- The part of a foot switch that the shoe presses.
- Datum: the middle of the base's sole.
- Base: a floor plate, 72 × 85, with its top at 2.5, and a tray of 66 × 76 on it that carries the pressed tread. Two cross walls in the tray, 14 in front and 7 behind, bear the tread's top as well as the rim does.
- Hinge: a 4 mm pin, 30 in front and 9 up. Its 5.5 mm head is on the right. The tread turns 5° down and must stop level when released.
- Spring: 8.2 inside, 17 left and 18 behind. It stands on the base's floor and needs 23 mm of height at rest.
- Microswitch: the button's top is at 20, 10 right and 14 behind, and may go in by 1.2 mm at most.
- Cable: leaves the rear at the middle, with its top at 9 or lower.
- An 80 kg person may stand on it. Soles may be oily.

The spring's height puts the ceiling at 25.5, and a 2 mm wall makes the top 27.5. From there the top slopes to 15 at the front, so a shoe slides on easily. Round beads, 0.6 high and 4.8 apart, run across the tread, 9 on the slope and 5 behind it, so that a sole catches on them. Beads from front to rear would grip only sideways, and an oily sole could slide off toward the front, down a slope of 13° at rest and 8° when pressed. Sideways the top is level, and friction alone holds the shoe.

It is one ABS moulding, open below. A 2.5 mm pusher hangs 3 mm above the switch's button. It is 44 mm behind the pin, so it falls 3.9 mm in 5° and presses the button by about 0.9.

Two toes in front of the pin land on the floor plate and stop the rise. Toward the rear the skirt's edge climbs to 12.5. It drops 6.3 there and still clears the floor by 3.7. A notch up to 16 clears the cable.

Under 800 N, spread, the stress is estimated at 20 MPa against 24 allowed. That margin is thin and must be tested.

CAD program (CadQuery, mm):

```python
"""Tread."""

import math
import cadquery as cq

WALL = 2
DRAFT = 1
WALL_FILLET, ROOT_FILLET, LIP_FILLET = 1, 0.6, 0.4  # between walls, under bosses, and under lips and beads
PEDAL_W, PEDAL_L, PEDAL_R, PEDAL_FLOOR = 72, 85, 5, 2.5
TREAD_FRONT_Z, TREAD_TOP, TREAD_RIDGE_Y, TREAD_RIDGE_R = 15, 27.5, 11, 30
TREAD_EDGE, SKIRT_FRONT_Z, SKIRT_REAR_Z = 2.5, 3.5, 12.5
TREAD_RIB_L, TREAD_RIB_PITCH, TREAD_RIB_R, TREAD_RIB_H = 60, 4.8, 1.2, 0.6
FRONT_RIB_Y, FRONT_RIBS, REAR_RIB_Y, REAR_RIBS = -30.5, 9, 16, 5  # from the ridge to each row's middle, and the row's beads
TOE_W, TOE_PITCH = 4, 48
PIVOT_Y = -30
PIVOT_Z = 9
PIVOT_D = 4
PIVOT_SINK = 0.8
PIVOT_HOLE = 4.2
PIVOT_SEAT_D = 6.5
PEDAL_SPRING_AT, PEDAL_SWITCH_AT, SPRING_PEG_D, SPRING_PEG_BORE, SPRING_PEG_H = (-17, 18), (10, 14), 7, 4.6, 4
PUSHER_H = 2.5
CORD_NOTCH_D = 8
PEDAL_RIB_T = 1.3
UP = (0, 0, 1)
DOWN = (0, 0, -1)


def drafted_boss(d, origin, way, length):
    tip = d / 2 - length * math.tan(math.radians(DRAFT))
    return cq.Workplane(obj=cq.Solid.makeCone(d / 2, tip, length, cq.Vector(*origin), cq.Vector(*way)))


def cored_hole(d, origin, way, depth):
    """A blind hole of a moulding, left by a drafted pin with a rounded tip."""
    return drafted_boss(d, origin, way, depth).edges(">Z").fillet(ROOT_FILLET)


def tread_side(inset):
    """All that lies under the tread's top, seen from the side."""
    slope = (TREAD_TOP - TREAD_FRONT_Z) / (TREAD_RIDGE_Y + PEDAL_L / 2)
    reach, top = PEDAL_L / 2 + 5, TREAD_TOP - inset
    return (
        cq.Workplane("YZ", origin=(-PEDAL_W, 0, 0))
        .polyline([(-reach, -10), (reach, -10), (reach, top), (TREAD_RIDGE_Y, top), (-reach, top - slope * (TREAD_RIDGE_Y + reach))])
        .close()
        .extrude(2 * PEDAL_W)
        .edges(cq.selectors.NearestToPointSelector((0, TREAD_RIDGE_Y, top)))
        .fillet(TREAD_RIDGE_R)
    )


def crown_edges(body):
    """Where the tread's top meets its sides."""
    tops = body.faces().filter(lambda face: face.normalAt().z > 0.9)
    return tops.edges().filter(lambda edge: abs(edge.Center().x) > 1 or abs(edge.Center().y) > PEDAL_L / 4)


def tread_block(inset, edge_fillet):
    """The drafted, round-edged bulk of the tread, drawn in by inset."""
    footprint = cq.Sketch().rect(PEDAL_W - 2 * inset, PEDAL_L - 2 * inset).vertices().fillet(PEDAL_R - inset)
    body = (
        cq.Workplane("XY", origin=(0, 0, PEDAL_FLOOR))
        .placeSketch(footprint)
        .extrude(TREAD_TOP, taper=DRAFT)
        .intersect(tread_side(inset))
    )
    return crown_edges(body).fillet(edge_fillet)


def under_skirt():
    """All that lies under the tread's skirt, but for two toes that stop its rise."""
    end = PEDAL_L / 2
    skirt = (
        cq.Workplane("YZ", origin=(-PEDAL_W, 0, 0))
        .polyline([(-end, 0), (end + 10, 0), (end + 8, SKIRT_REAR_Z), (end, SKIRT_REAR_Z), (PIVOT_Y + PIVOT_D, SKIRT_FRONT_Z), (-end, SKIRT_FRONT_Z)])
        .close()
        .extrude(2 * PEDAL_W)
    )
    # clears the cable
    notch = cq.Workplane("XZ", origin=(0, end - 2 * WALL, SKIRT_REAR_Z - 0.5)).circle(CORD_NOTCH_D / 2).extrude(-3 * WALL)
    toes = (
        cq.Workplane("XY", origin=(0, -end, PEDAL_FLOOR))
        .rarray(TOE_PITCH, 1, 2, 1)
        .rect(TOE_W, 3 * WALL)
        .extrude(SKIRT_FRONT_Z)
    )
    return skirt.union(notch).cut(toes)


def tread_hollow():
    return tread_block(WALL, WALL_FILLET).union(under_skirt())


def tread_ribs(place, count):
    """A row of round beads that stand a little out of the face z = 0 of place. They run across, so that a shoe can't slide off the slope."""
    r, half = TREAD_RIB_R, TREAD_RIB_L / 2
    bend = r * math.sqrt(0.5)
    bead = (
        cq.Workplane("XZ")
        .moveTo(-half, 0)
        .threePointArc((-half + r - bend, -bend), (-half + r, -r))
        .lineTo(half - r, -r)
        .threePointArc((half - r + bend, -bend), (half, 0))
        .close()
        .revolve(360, (0, 0), (1, 0))
        .val()
    )
    return (
        place.transformed(offset=(0, 0, TREAD_RIB_H - TREAD_RIB_R))
        .rarray(1, TREAD_RIB_PITCH, 1, count)
        .eachpoint(lambda spot: bead.moved(spot), True)
    )


end = PEDAL_L / 2
slope = math.degrees(math.atan2(TREAD_TOP - TREAD_FRONT_Z, TREAD_RIDGE_Y + end))
ridge, ceiling = cq.Workplane("XY", origin=(0, TREAD_RIDGE_Y, TREAD_TOP)), TREAD_TOP - WALL

part = tread_block(0, TREAD_EDGE)
part = part.union(tread_ribs(ridge.transformed(rotate=(slope, 0, 0)).transformed(offset=(0, FRONT_RIB_Y, 0)), FRONT_RIBS))
part = part.union(tread_ribs(ridge.transformed(offset=(0, REAR_RIB_Y, 0)), REAR_RIBS))

# the beads' outlines are the only inner wires of the flat faces
lips = [edge for face in part.faces("%PLANE").vals() for wire in face.innerWires() for edge in wire.Edges()]
part = part.newObject(lips).fillet(LIP_FILLET)
part = part.cut(tread_hollow())

part = part.union(drafted_boss(SPRING_PEG_D, (*PEDAL_SPRING_AT, ceiling), DOWN, SPRING_PEG_H))
pusher = cq.Workplane("XY", origin=(*PEDAL_SWITCH_AT, ceiling - PUSHER_H)).box(PEDAL_RIB_T, 4, PUSHER_H, centered=(True, True, False))
part = part.union(pusher)  # presses the microswitch

(peg_x, peg_y), (pusher_x, pusher_y) = PEDAL_SPRING_AT, PEDAL_SWITCH_AT
peg_root = cq.selectors.BoxSelector((peg_x - 1, peg_y - 1, ceiling - 0.3), (peg_x + 1, peg_y + 1, ceiling + 0.1))
pusher_root = cq.selectors.BoxSelector((pusher_x - 2, pusher_y - 3, ceiling - 0.3), (pusher_x + 2, pusher_y + 3, ceiling + 0.1))
roots = part.edges(peg_root).vals() + part.edges(pusher_root).vals()
part = part.newObject(roots).fillet(ROOT_FILLET)

part = part.cut(cored_hole(SPRING_PEG_BORE, (*PEDAL_SPRING_AT, ceiling - SPRING_PEG_H), UP, SPRING_PEG_H))
part = part.cut(cq.Workplane("YZ", origin=(-PEDAL_W / 2, PIVOT_Y, PIVOT_Z)).circle(PIVOT_HOLE / 2).extrude(PEDAL_W))
part = part.cut(cq.Workplane("YZ", origin=(PEDAL_W / 2 - PIVOT_SINK, PIVOT_Y, PIVOT_Z)).circle(PIVOT_SEAT_D / 2).extrude(WALL))

result = part
```
